- Finishes the front edge of a loose shelf in an oak sideboard, where hands and plates pass.
- The shelf is oak-faced plywood, 22 thick, 1092.5 long and 324 deep, with raw layers showing at the front.
- Datum: that raw edge. A fixed upright stands 24 in front of it near one end.
- The side walls are 1095.5 apart. The shelf goes in tilted.
- Load: the shelf carries 30 kg on pins under its plywood; any stiffness added at the front is welcome.
- 600 a year.

A veneer edge would hide the layers but chip under plates, so I glue on solid oak. It is as thick as the shelf, 22 mm, and as long, 1092.5 mm, which keeps both faces flush and the ends clear of the walls.

The depth is 20 mm, which leaves 4 mm to the upright in front. It also helps the shelf: at 11,000 MPa against 6,000 for the plywood, the strip adds about 11% to the bending stiffness.

Both front edges are rounded to 2 mm for hands; the rear ones stay sharp so that the joint line closes. One moulded section, sawn to length, does it all.

The part in FreeCAD (millimetres):

```python
"""Shelf lipping."""

import FreeCAD as App
import Part
from FreeCAD import Vector

WIDTH = 2280
FRAME_T = 32
EDGE_R = 2
INNER_W = WIDTH - 2 * FRAME_T
DIVIDER_T = 25
SHELF_T = 22
SHELF_LIP = 20
BAY_W = (INNER_W - DIVIDER_T) / 2
LOOSE_L = BAY_W - 3

lipping = Part.makeBox(LOOSE_L, SHELF_LIP, SHELF_T, Vector(-LOOSE_L / 2, -SHELF_LIP, 0))
front_edges = [
    e
    for e in lipping.Edges
    if all(abs(v.Y + SHELF_LIP) < 0.01 for v in e.Vertexes)
    and abs(e.Vertexes[0].X - e.Vertexes[1].X) > 1
]
result = lipping.makeFillet(EDGE_R, front_edges)

Part.show(result)
```
